Three spring contacts of a mains connector need an insulating housing that keeps them in place and keeps out PVC melt, which is later shot round it at up to 15 MPa. From the centre of the connector's face, pins of 2 x 4 mm enter at (0, 2), (-7, -2) and (7, -2) mm; each contact is 4.2 mm wide and reaches 1.8 mm outwards and 3.6 mm inwards of its pin's axis, with leaf tips 5.1 mm behind the face, the front edge of its floor at 14.1 mm and its strands' end at 23.6 mm. The soft skin outside is 23 x 15.6 mm with 5.5 mm chamfers at the two upper corners and should stay about 1 mm thick, and a two-part cap shuts the rear at 24.5 mm with one arm above and one below the middle contact, each ending in a crossbar from 14.5 to 15.9 mm; we need 200,000 a year.

Melt pressure and a thin skin pull in opposite directions, so the walls follow the contacts closely. The carrier is injection moulded in PBT-GF30 V0, with three pockets 4.4 mm wide that draw to the rear at 0.5 degree.

The walls start at 1.1 mm. The longest flat stretch, at the rear, is about 3.8 mm, so at 15 MPa a strip clamped at both ends sees 15 x 3.8² / (2 x 1.1²) = 90 MPa. That is high for hot resin and has to be tested. Rounded pocket corners keep the stretch short.

Outside, a 2.9 mm radius clears the skin's chamfers; a square corner would leave only 0.3 to 0.5 mm of skin there. Slots of 2.5 x 4.5 mm guide the pins.

A groove in each pocket takes the contact's channel and ends at 13.9 mm, where it stops the contact when a pin is withdrawn. Two ribs, 0.7 mm high at 16 mm and sloping to nothing at the rear, let the cap's arms ride up and catch.

The part in CadQuery (millimetres):

```python
"""C13 carrier. Takes the crimped contacts from behind. Each pocket walls in its contact, crimp and bare strands, and limits how far the leaves' tips can spread."""

from math import radians, tan
import cadquery as cq

SLOT = (2.5, 4.5)
C13_PITCH, C13_OFFSET = 14, 4
SOCKETS = {
    "earth": cq.Location((0, C13_OFFSET / 2, 0)),
    "line": cq.Location((-C13_PITCH / 2, -C13_OFFSET / 2, 0), (0, 0, 1), 180),
    "neutral": cq.Location((C13_PITCH / 2, -C13_OFFSET / 2, 0), (0, 0, 1), 180),
}
BOX_Z = (14.1, 17.8)
SKIN, POCKET_Z = 1.2, 4  # front of the carrier, behind the soft skin, and front of the pockets
CARRIER_END = 24.5
CARRIER_WALL = 1.1
LIVE_ROOF = 1.8
CARRIER_R, VALLEY_R, KNEE_R, HAUNCH_R, CARRIER_DRAFT = 1.8, 0.6, 2, 2.9, 0.5
POCKET_W, POCKET_H, POCKET_R = 4.4, 4.6, 0.7
GROOVE_Y, GROOVE_R, FLOAT = -3.65, 1.8, 0.2  # for the contact's channel, which floats between the groove's end and a plug on the cap
RIB_W, RIB_H, CATCH_Z = 1.4, 0.6, 16  # each half snaps over a rib by 0.4


def mirrored(half):
    """An outline that is symmetric about the y axis, from x, y and radius of the corners on one side."""
    corners = half + [(-x, y, r) for x, y, r in reversed(half)]
    points = [(x, y) for x, y, _ in corners]
    outline = cq.Sketch().polygon(points + points[:1])
    for x, y, r in corners:
        outline = outline.reset().vertices(cq.selectors.NearestToPointSelector((x, y, 0))).fillet(r)
    return outline.reset()


def growth(z):
    """How far the draft has widened the carrier and its pockets at z."""
    return (z - POCKET_Z) * tan(radians(CARRIER_DRAFT))


def drafted(outline, z):
    """A solid from z to the carrier's rear face, with the outline that belongs to each level."""
    front, rear = [outline(level).moved(cq.Location((0, 0, level))) for level in (z, CARRIER_END)]
    return cq.Workplane("XY").placeSketch(front, rear).loft(ruled=True)


def pocket(z, bottom=GROOVE_Y, r=GROOVE_R):
    """A pocket from z to the carrier's rear face, with the groove for its contact's channel."""

    def outline(level):
        grow = growth(level)
        x = POCKET_W / 2 + grow
        return mirrored([(x, bottom - grow, r), (x, POCKET_H / 2 + grow, POCKET_R)])

    return drafted(outline, z)


def carrier_outline(z):
    """A wall round each of the three pockets."""
    wall, row = CARRIER_WALL + growth(z), C13_PITCH / 2
    x, roof, floor = POCKET_W / 2 + wall, (C13_OFFSET + POCKET_H) / 2 + wall, wall - GROOVE_Y - C13_OFFSET / 2
    under = CARRIER_WALL - LIVE_ROOF - roof
    return mirrored([(row - x, -floor, VALLEY_R), (row - x, under, CARRIER_R), (row + x, under, KNEE_R),
                     (row + x, floor, HAUNCH_R), (x, floor, VALLEY_R), (x, roof, CARRIER_R)])


def across(width, z, front, rear):
    """A drafted bar across the earth pocket, from z to the carrier's rear face.
    It stands out above and below by so much at its front, and at that face."""
    height = POCKET_H / 2 - GROOVE_Y + 2 * (CARRIER_WALL + growth(CARRIER_END))
    middle = C13_OFFSET / 2 + (POCKET_H / 2 + GROOVE_Y) / 2
    return (
        cq.Workplane("XY", origin=(0, middle, z))
        .rect(width, height + 2 * front)
        .workplane(offset=CARRIER_END - z)
        .rect(width + 2 * (growth(CARRIER_END) - growth(z)), height + 2 * rear)
        .loft(ruled=True)
    )


carrier = drafted(carrier_outline, SKIN).union(across(RIB_W, CATCH_Z, RIB_H, 0))  # two catch ribs

# a pocket, its groove and the pin's slot
room = (
    pocket(POCKET_Z, -POCKET_H / 2, POCKET_R)
    .union(pocket(BOX_Z[0] - FLOAT))
    .union(cq.Workplane("XY").rect(*SLOT).extrude(POCKET_Z))
)
for place in SOCKETS.values():
    carrier = carrier.cut(cq.Workplane(obj=room.val().moved(place)))

result = carrier
```
